- Lower outer wall of a robotic mower's floating body. It takes the bumps and keeps feet from the blades.
- Datum: ground, centre line, x sideways, y toward the tail. The mower must pass 600 mm gaps.
- It moves 8 mm any way and 6 mm up against the chassis.
- Drive wheels: 220 mm across, 28 mm wide, at x = ±195, y = 155. They must meet rough ground, and kerbs up to 50 mm, freely when reversing.
- Casters sweep 71 mm round (±154, −176).
- Blades sweep 110 mm round (0, −52), at z = 20 to 60 as the cutting height is set.
- A fixed handle, 136 mm wide, reaches y = 308 at z = 116 to 140; a hand must get to it.
- A bumper and a top cover meet its upper edge, through (0, −302, 106), (219, −224, 116), (220, −12, 183), (187, 182, 243) and (0, 293, 224). Both come off for repair.
- Hits: 11 kg at 0.38 m/s, 0.8 J. Sun and wet; 30,000 a year.

A wall that is hit every few minutes should give, not crack, so I mould it in black PP, 4 mm thick. One piece runs all round, with the wheel shrouds included, and has no upright joint that a hit could open.

It is 502 mm wide, which leaves 49 mm a side in a 600 mm gap. The hem is 52 mm above the ground, a compromise between guarding the blades and clearing uneven lawn; the foot probe is to be tested. At rest, the blade circle lies 141 mm inside it at the flanks.

Behind and under each wheel the wall is cut away, so the tread, not the wall, meets a low kerb or rough ground. Between the wheels it runs on down. The tail has an opening over 160 mm wide, open at the hem, which clears the handle through the 8 mm of sway.

In reverse, a post or a leg narrower than the opening must meet the wall above it before the fixed handle, which reaches y = 308. With that wall at 306, 2 mm short, it would strike the handle and the floating body would never move. So the wall stands at 318 just above the opening; pushed in by 8 mm, it is still at 310, outside the handle. The tail stands out from the hem up, so that it still narrows upward for the mould, and leans in above the opening to meet the cover. This makes the mower 630 mm long.

A stump narrower than the opening and less than 168 mm high still gets in below this wall and can strike the handle. The hand needs that opening, so whether to accept this is the lead engineer's choice.

Six lugs inside the upper edge have 4.3 mm holes for the cover's screws, and two more have bosses for the bumper's.

The part in CadQuery (millimetres):

```python
"""Skirt."""

import math
import cadquery as cq

LAST_STATION, STEPS, PATCHES = 19, 4, (1.75, 4.25, 7, 9.5, 12.5, 15.5, 17.5)
SKIRT_WALL = 4
HEM_Z = 52
# the tail, stations 17 to 19, stands out past the carrying handle up to the sill, so that a post meets the skirt first
HEM = [(s, x, y, HEM_Z) for s, x, y in [
    (0, 0, -306), (1, 80, -298), (2, 156, -277), (3, 203, -254), (4, 229, -231), (5, 244, -191), (6, 250, -140), (7, 251, -70),
    (8, 251, 0), (9, 251, 50), (11, 251, 115), (14, 251, 185), (15, 250, 218), (16, 245, 256), (17, 215, 299), (18, 140, 321), (19, 0, 326)]]
WAIST = [(0, 0, -305, 76), (1, 80, -297, 76), (2, 155.5, -276.5, 76), (3, 202.5, -253.5, 76), (4, 228.5, -230.5, 76), (5, 243.5, -191, 76), (6, 249, -140, 76),
         (7, 250, -70, 76), (8, 250, 0, 78), (9, 249.5, 38, 87), (10, 248, 57, 125), (11, 247, 77, 159), (12, 246, 104, 178), (13, 246, 136, 186),
         (14, 246, 170, 184), (15, 245, 208, 168), (16, 242, 243, 140), (17, 212, 293, 125), (18, 139, 318, 125), (19, 0, 323, 125)]
SHOULDER = [(0, 0, -304, 89), (1, 79, -296, 89), (2, 155, -276, 89), (3, 202, -253, 90), (4, 228, -230, 91), (5, 243, -190, 90), (6, 248, -140, 91),
            (7, 249, -70, 93), (8, 249, -3, 97), (9, 248, 26, 105), (10, 246, 42, 142), (11, 245, 62, 184), (12, 242, 100, 211), (13, 239, 143, 223),
            (14, 237, 186, 224), (15, 236, 226, 206), (16, 235, 256, 170), (17, 205, 290, 160), (18, 137, 314, 160), (19, 0, 319, 160)]
SILL = [(0, 0, -303.5, 95), (1, 78.5, -295.5, 95), (2, 154.5, -275.5, 95), (3, 201.5, -252.5, 96), (4, 227.5, -229, 98), (5, 240, -188, 97), (6, 239, -140, 98),
        (7, 237, -70, 101), (8, 235.5, -8, 105), (9, 234, 20, 113), (10, 231, 32, 143), (11, 231, 44, 176), (12, 226, 91, 217), (13, 219, 138, 233),
        (14, 212, 185, 236), (15, 205, 235, 221), (16, 200, 271, 190), (17, 176, 293, 185), (18, 122, 310, 187), (19, 0, 315, 187)]
FACET = [(0, 0, -303, 101), (1, 78, -295, 101), (2, 154, -275, 101), (3, 201, -252, 103), (4, 226, -227, 107), (4.5, 235, -199, 126), (5, 235, -179, 154),
         (5.5, 235, -157, 160), (6, 235, -131, 162), (7, 233.5, -70, 165), (8, 232, -14, 171), (9, 230.5, 8, 173), (10, 228, 29, 177), (11, 223, 53, 189),
         (12, 218, 89, 220), (13, 210, 136, 235), (14, 199, 184, 240), (15, 184, 234, 233), (16, 168, 268, 211), (17, 145, 285, 208), (18, 102, 298, 208), (19, 0, 303, 208)]
BUMPER_SEAM = [(0, 0, -302, 106), (1, 77, -294, 106), (2, 152, -273.5, 107), (3, 197, -249, 111), (4, 219, -224, 116), (4.5, 228, -202, 139), (5, 224.5, -188, 168)]
COVER_SEAM = [(5.25, 223.5, -178, 170), (5.5, 223.5, -163, 170), (6, 223, -131, 171), (7, 221.5, -70, 177), (8, 220, -12, 183), (9, 218, 14, 186), (10, 216, 42, 189), (11, 214, 63, 200),
              (12, 210, 88, 222), (13, 200, 134, 237), (14, 187, 182, 243), (15, 165, 231, 242), (16, 139, 262, 230), (17, 116, 278, 225), (18, 78, 288, 224), (19, 0, 293, 224)]
WHEEL_CUT = [(104, 50, 0), (152, 59, 60), (243, 153, 0), (256, 166, 0), (330, 190, 0), (330, 0, 0), (104, 0, 0)]  # y, z, radius
TAIL_HALF = 168  # the skirt runs on down between the wheels
HAND_HOLE = [(86, 40, 0), (80, 168, 22)]  # opening in the tail for the carrying handle: x, z, radius
COVER_LUGS, BUMPER_LUG = [(5.75, 2), (7.75, 2), (14.25, 12)], 1.25  # station, drop below the seam
LUG_REACH, BUMPER_REACH, LUG_T = 11, 19, 3
BUMPER_TAB_Z = (108, 161)
DRAFT = 1
PILOT, CLEAR, BOSS = 3.2, 4.3, 8.4
UP = cq.Vector(0, 0, 1)
STATIONS = [k / STEPS for k in range(LAST_STATION * STEPS + 1)]


def tan(degrees):
    return math.tan(math.radians(degrees))


def peg(d, z0, z1, at=(0, 0)):
    """A round boss, pin or hole, d across at z0 and narrowing toward z1."""
    length = abs(z1 - z0)
    return cq.Solid.makeCone(d / 2, d / 2 - length * tan(DRAFT), length, cq.Vector(*at, z0), cq.Vector(0, 0, z1 - z0))


def through(xs, ys, x, steady=False):
    """The value at x of a fair curve through the given ones; a steady curve never overshoots them."""
    rates = [(b - a) / (v - u) for a, b, u, v in zip(ys, ys[1:], xs, xs[1:])]
    rates = rates[:1] * 2 + rates + rates[-1:] * 2

    def slope(i):
        a, b, c, d = rates[i:i + 4]
        if steady:
            return 2 * b * c / (b + c) if b * c > 0 else 0
        return (b * (abs(d - c) + 0.02) + c * (abs(b - a) + 0.02)) / (abs(d - c) + abs(b - a) + 0.04)

    k = min(max(sum(v <= x for v in xs) - 1, 0), len(xs) - 2)
    h = xs[k + 1] - xs[k]
    t = (x - xs[k]) / h
    return (1 - t) ** 2 * ((1 + 2 * t) * ys[k] + t * h * slope(k)) + t * t * ((3 - 2 * t) * ys[k + 1] + (t - 1) * h * slope(k + 1))


def column(rows, k=1):
    return [through([r[0] for r in rows], [r[k] for r in rows], s, True) for s in STATIONS]


def line(rows):
    """A character line as points from nose to tail; it crosses the middle plane squarely."""
    rows = [(-s, -x, y, z) for s, x, y, z in rows[2:0:-1]] + rows + [(2 * LAST_STATION - s, -x, y, z) for s, x, y, z in rows[-2:-4:-1]]
    run = [0]
    for a, b in zip(rows, rows[1:]):
        run.append(run[-1] + math.dist(a[1:], b[1:]))
    return [cq.Vector(*(through(run, [r[k] for r in rows], u) for k in (1, 2, 3))) for u in column([(r[0], u) for r, u in zip(rows, run)])]


def flipped(p):
    return cq.Vector(-p.x, p.y, p.z)


def headings(points):
    return [(b - a).normalized() for a, b in zip([flipped(points[1]), *points], [*points[1:], flipped(points[-2])])]


def level(points, z):
    return [cq.Vector(p.x, p.y, z) for p in points]


def spread(points, by):
    return [cq.Vector(p.x * by, p.y * by, p.z) for p in points]


def under(lines, depth):
    """The lines of the surface that lies depth under the one through these."""
    out = []
    for i, here in enumerate(lines):
        row = []
        for k, (p, t) in enumerate(zip(here, headings(here))):
            m, n = (t.cross(lines[j + 1][k] - lines[j][k]).normalized() for j in (max(i - 1, 0), min(i, len(lines) - 2)))
            row.append(p - (m + n) * (depth / (1 + m.dot(n))))
        out.append(row)
    return out


def spline(poles):
    """The cubic B-spline on these poles, with even knots and clamped ends, drawn through its points at the knots."""
    even = [(poles[1] * 3 - poles[2]) / 2, *poles[2:-2], (poles[-2] * 3 - poles[-3]) / 2]
    points = [poles[0], *((a + b * 4 + c) / 6 for a, b, c in zip(even, even[1:], even[2:])), poles[-1]]
    tangents = [(poles[1] - poles[0]) * 3, (poles[-1] - poles[-2]) * 3]
    return cq.Edge.makeSpline(points, tangents=tangents, parameters=[float(k) for k in range(len(points))], scale=False)


def lengths(points):
    """The poles of a line and its mirror image, all round, in lengths that end at the patch lines."""
    last, marks = len(points) - 1, [round(station * STEPS) for station in PATCHES]
    marks = [-k for k in marks[::-1]] + marks + [2 * last - marks[-1]]
    for start, end in zip(marks, marks[1:]):
        poles = [flipped(points[-k]) if k < 0 else flipped(points[2 * last - k]) if k > last else points[k] for k in range(start - 1, end + 2)]
        for _ in range(2):
            a, b, c = poles[:3]
            poles = [(a + b * 4 + c) / 6, (b * 2 + c) / 3, *poles[2:]][::-1]
        yield poles


def patch(rows):
    """A straight run between two rows of poles, or a blend through three; the middle row is kept halfway."""
    if len(rows) == 2:
        return cq.Face.makeRuledSurface(*map(spline, rows))
    rows = rows[0], [q - (q - (p + r) / 2).projectToLine(r - p) for p, q, r in zip(*rows)], rows[2]
    blend = cq.Solid.makeLoft([cq.Wire.assembleEdges([spline(poles)]) for poles in rows])
    return max(blend.Faces(), key=lambda face: len(face.Edges()))  # the four-sided one


def strips(lines, blends):
    """The surface through the lines as strips: straight runs of two lines, and a blend of three at each inner line."""
    out, start = [], lines[0]
    for before, here, after, blend in zip(lines, lines[1:], lines[2:], blends):
        sizes = [min(blend, 0.42 * (a - p).Length, 0.42 * (b - p).Length) for a, p, b in zip(before, here, after)]
        first, last = ([p + (q - p).normalized() * r for p, q, r in zip(here, side, sizes)] for side in (before, after))
        out, start = out + [[start, first], [first, [(a + p * 2 + b) / 4 for a, p, b in zip(first, here, last)], last]], last
    return out + [[start, lines[-1]]]


def runs(*lines):
    return [[a, b] for a, b in zip(lines, lines[1:])]


def closed(bands, *lids):
    """The solid inside these strips, and inside flat lids on these lines."""
    faces = [patch(rows) for band in bands for rows in zip(*map(lengths, band))]
    faces += [cq.Face.makeFromWires(cq.Wire.assembleEdges([spline(poles) for poles in lengths(points)])) for points in lids]
    return cq.Solid.makeSolid(cq.Shell.makeShell(faces)).fix()


def walled(outside, inside):
    return closed(outside + inside + runs(outside[0][0], inside[0][0]) + runs(outside[-1][-1], inside[-1][-1]))


def filled(bands):
    """All that lies under a surface of the shell: bosses and lugs end there."""
    foot, middle = level(bands[0][0], 0), spread(bands[-1][-1], 0.2)
    return closed(runs(foot, bands[0][0]) + bands + runs(bands[-1][-1], middle, level(middle, 90)), foot, level(middle, 90))


def skirt_side(depth):
    lines = under([line(rows) for rows in (HEM, WAIST, SHOULDER, SILL, FACET, BUMPER_SEAM + COVER_SEAM)], depth)
    return strips([level(lines[0], HEM_Z), *lines[1:]], (4, 2.5, 3, 2.5))


def wheel_cut():
    """The opening behind and under the +x wheel shroud."""
    y, z, radius = WHEEL_CUT[1]
    reach = [(TAIL_HALF, 0), (400, 0), (400, 220), (TAIL_HALF + 16, 220)]
    plan = cq.Workplane("XZ").polyline(reach).close().extrude(-400)
    return (
        cq.Workplane("YZ")
        .polyline([corner[:2] for corner in WHEEL_CUT])
        .close()
        .extrude(380)
        .edges(cq.NearestToPointSelector((190, y, z)))
        .fillet(radius)
        .intersect(plan)
    )


def hand_hole():
    """Through the skirt's tail."""
    half = [(x, z) for x, z, _ in HAND_HOLE]
    return (
        cq.Workplane("XZ", origin=(0, 270, 0))
        .polyline(half + [(-x, z) for x, z in half[::-1]])
        .close()
        .extrude(-130)
        .edges("|Y and >Z")
        .fillet(HAND_HOLE[1][2])
    )


def lug_place(edge, station, drop, side):
    """On the skirt's top edge, drop below its inside corner; x points inward."""
    k = round(station * STEPS)
    p, inward = edge[k] - UP * drop, UP.cross(headings(edge)[k])
    if side < 0:
        p, inward = flipped(p), flipped(inward)
    return cq.Location(cq.Plane(origin=p, xDir=inward, normal=UP))


def lug_room():
    grow = 60 * tan(DRAFT)
    return (
        cq.Workplane("XY", origin=(17, 0, 0))
        .rect(34, 20)
        .workplane(offset=60)
        .rect(34 + 2 * grow, 20 + 2 * grow)
        .loft(ruled=True)
    )


def lug(reach):
    """A lug and the cheek that carries it."""
    height = 17 + LUG_T
    grow = height * tan(DRAFT)
    foot = cq.Sketch().rect(20, 16).vertices().fillet(1)
    head = cq.Sketch().rect(20 + 2 * grow, 16 + 2 * grow).vertices().fillet(1 + grow)
    cheek = (
        cq.Workplane("XY", origin=(7.7, 0, 1 - LUG_T))
        .placeSketch(foot, head.moved(cq.Location((0, 0, height))))
        .loft(ruled=True)
        .cut(lug_room())
    )
    plate = (
        cq.Workplane("XY", origin=(reach / 2 + 3, 0, -LUG_T))
        .rect(reach + 8, 15)
        .extrude(LUG_T)
        .edges("|Z")
        .fillet(1)
    )
    return cheek.union(plate)


def make_skirt():
    inside = skirt_side(SKIRT_WALL)
    edge = inside[-1][-1]
    cover_places = [lug_place(edge, station, drop, side) for station, drop in COVER_LUGS for side in (1, -1)]
    bumper_places = [lug_place(edge, BUMPER_LUG, 1, side) for side in (1, -1)]
    screws = [(place * cq.Location((BUMPER_REACH, 0, 0))).toTuple()[0] for place in bumper_places]

    wheel, room = wheel_cut(), lug_room().val()
    skirt = cq.Workplane(obj=walled(skirt_side(0), inside)).cut(wheel).cut(wheel.mirror("YZ")).cut(hand_hole())
    for place in cover_places[-2:]:
        skirt = skirt.cut(room.moved(place))

    cover_lug, bumper_lug = lug(LUG_REACH).val(), lug(BUMPER_REACH).val()
    lugs = [cover_lug.moved(place) for place in cover_places] + [bumper_lug.moved(place) for place in bumper_places]
    lugs = cq.Workplane(obj=cq.Compound.makeCompound(lugs)).intersect(cq.Workplane(obj=filled(skirt_side(SKIRT_WALL / 2))))
    skirt = skirt.union(lugs)

    for x, y, z in screws:
        for end in (BUMPER_TAB_Z[0], z - 9):
            skirt = skirt.union(peg(BOSS, z - 1, end, (x, y)))
    for x, y, z in screws:
        skirt = skirt.cut(peg(PILOT, BUMPER_TAB_Z[0], z - 10, (x, y)))

    hole = cq.Workplane("XY", origin=(LUG_REACH, 0, -LUG_T - 1)).circle(CLEAR / 2).extrude(LUG_T + 2).val()
    return skirt.cut(cq.Compound.makeCompound([hole.moved(place) for place in cover_places]))


result = make_skirt()
```
